Please design the driven shaft of the film take-up. It turns a row of acetal wheels that pull the cover film off up to thirty tapes.

The datum is the outer face of the front bearing; the rear bearing's outer face is at 553 mm. Both are flanged ball bearings with a bore of 8 mm, 5 mm wide, their inner rings 10.6 mm outside. They go on last, and the shaft must be held endwise by them.

The wheels measure 30 mm across their film grooves and will be bored to suit the shaft. They are pushed on from the front and form a row 450 mm long, which starts at 21 mm in the left take-up and at 27 mm in the right one. One shaft should do for both. The bought belt pulley has a 15 mm bore and a set screw; the belt's middle is at 517 mm, and the hub points forward to 501.5 mm.

Thirty rollers press on the wheels with 12.1 N each. The drive gives up to 5.5 N m, and up to 60 rpm. Yearly need: 600.

Stiffness sets the main diameter. The rollers press with 30 x 12.1 = 363 N. It lies on 450 of the 548 mm between the bearings' middles. Taken as centred there, it bends a 22 mm shaft by 363 x (8 x 548³ - 4 x 548 x 450² + 450³) / (384 x 193,000 x 11,500) = 0.41 mm. At the pulley's 15 mm all along it would be 4.6 times as much. The wheels still keep 4 mm of acetal under their grooves.

I start from 22 mm bright bar of 303 and leave it as bought under the wheels; only the ends are turned down. The 22 mm length runs from 20 to 477 mm, which holds either row. Its front edge has a 1 mm chamfer, as the wheels start there.

The pulley's seat is 15 mm thick, with a flat 0.5 mm deep for the set screw. At 5.5 N m it sees about 9 N/mm² in shear.

The journals are ground to 7.98 mm, so that the bearings slide on and are bonded. Shoulders of 10 mm touch only the inner rings. An M5 thread in each end takes a screw whose head holds the ring.

CAD program (build123d, mm):

```python
"""Take-up shaft."""

from functools import cache
from build123d import *

UP = (0, 0, 1)
DOWN = (0, 0, -1)
ORIGIN, CUT, SIDES = (0, 0, 0), Mode.SUBTRACT, (-1, 1)
FLAT = 0.5  # depth of the flat on a shaft
SHAFT_D = 8
SHAFT_THREAD = 5
SHAFT_THREAD_L = 12
JOURNAL_D = SHAFT_D - 0.02  # f6, slid into the bearings and bonded: only their outer rings are pressed
BEARING_W = 5
BEARING_FLANGE_T = 1
INNER_RING_D = 10.6
BANK_Y = 77
LANE_PITCH = {8: 15, 12: 20, 16: 25}
TRACK_OFFSET, POCKET_OFFSET = 1.7, 1.25  # of a track from the middle of its lane; of pockets and cover film from the middle of their tape
FILM_OFFSET = TRACK_OFFSET + POCKET_OFFSET
BLOCKS = {-1: [(8, 5)] * 6, 1: [(8, 8)] + [(12, 3)] * 3 + [(16, 3)] * 2}  # tape width, lanes; front to back
LANES = {s: [tape for tape, count in BLOCKS[s] for _ in range(count)] for s in SIDES}
BANK_END = BANK_Y + sum(LANE_PITCH[tape] for tape in LANES[1])
TAKEUP_Y0 = 58
TAKEUP_Y1 = 601
CHEEK_T = 4
TAKEUP_SPAN = TAKEUP_Y1 - TAKEUP_Y0
LEAD_IN = 1
WHEEL_SHAFT_D = 15
WHEEL_FLAT_L = 55
WHEEL_SEAT_D, WHEEL_SHAFT_Y = 22, TAKEUP_Y0 - CHEEK_T - BEARING_FLANGE_T
WHEEL_SEAT_Z = (BANK_Y - FILM_OFFSET - LEAD_IN - WHEEL_SHAFT_Y, BANK_END + FILM_OFFSET - WHEEL_SHAFT_Y)  # the left wheels are set 1 behind its front end, the right ones flush with its rear end


def pad(x0, x1, y0, y1, z0, z1, mode=Mode.ADD):
    with Locations(((x0 + x1) / 2, (y0 + y1) / 2, (z0 + z1) / 2)):
        Box(abs(x1 - x0), abs(y1 - y0), abs(z1 - z0), mode=mode)


def at(point, z_way=UP, x_way=None):
    return Plane(origin=point, x_dir=x_way, z_dir=z_way).location


def boss(d, points, way, length, mode=Mode.ADD):
    with Locations(*[at(point, way) for point in points]):
        Cylinder(d / 2, length, align=(Align.CENTER, Align.CENTER, Align.MIN), mode=mode)


def drill(d, points, way, depth):
    boss(d, points, way, depth, CUT)


def shaft_flat(d, z0, z1):
    pad(d / 2 - FLAT, d, -d / 2, d / 2, z0, z1, CUT)


@cache
def make_takeup_shaft():
    length = TAKEUP_SPAN + 2 * (CHEEK_T + BEARING_FLANGE_T)
    with BuildPart() as piece:
        boss(JOURNAL_D, [ORIGIN], UP, length)
        chamfer(piece.edges().filter_by(GeomType.CIRCLE), 0.3)
        for d, end in ((INNER_RING_D - 0.6, BEARING_W), (WHEEL_SHAFT_D, BEARING_W + 0.5)):
            boss(d, [(0, 0, end)], UP, length - 2 * end)
        boss(WHEEL_SEAT_D, [(0, 0, WHEEL_SEAT_Z[0])], UP, WHEEL_SEAT_Z[1] - WHEEL_SEAT_Z[0])
        chamfer(piece.edges().filter_by(GeomType.CIRCLE).group_by(SortBy.RADIUS)[-1].sort_by(Axis.Z)[0], LEAD_IN)
        drill(SHAFT_THREAD, [ORIGIN], UP, SHAFT_THREAD_L)
        drill(SHAFT_THREAD, [(0, 0, length)], DOWN, SHAFT_THREAD_L)
        shaft_flat(WHEEL_SHAFT_D, length - WHEEL_FLAT_L, length)
    return piece.part


result = make_takeup_shaft()
```
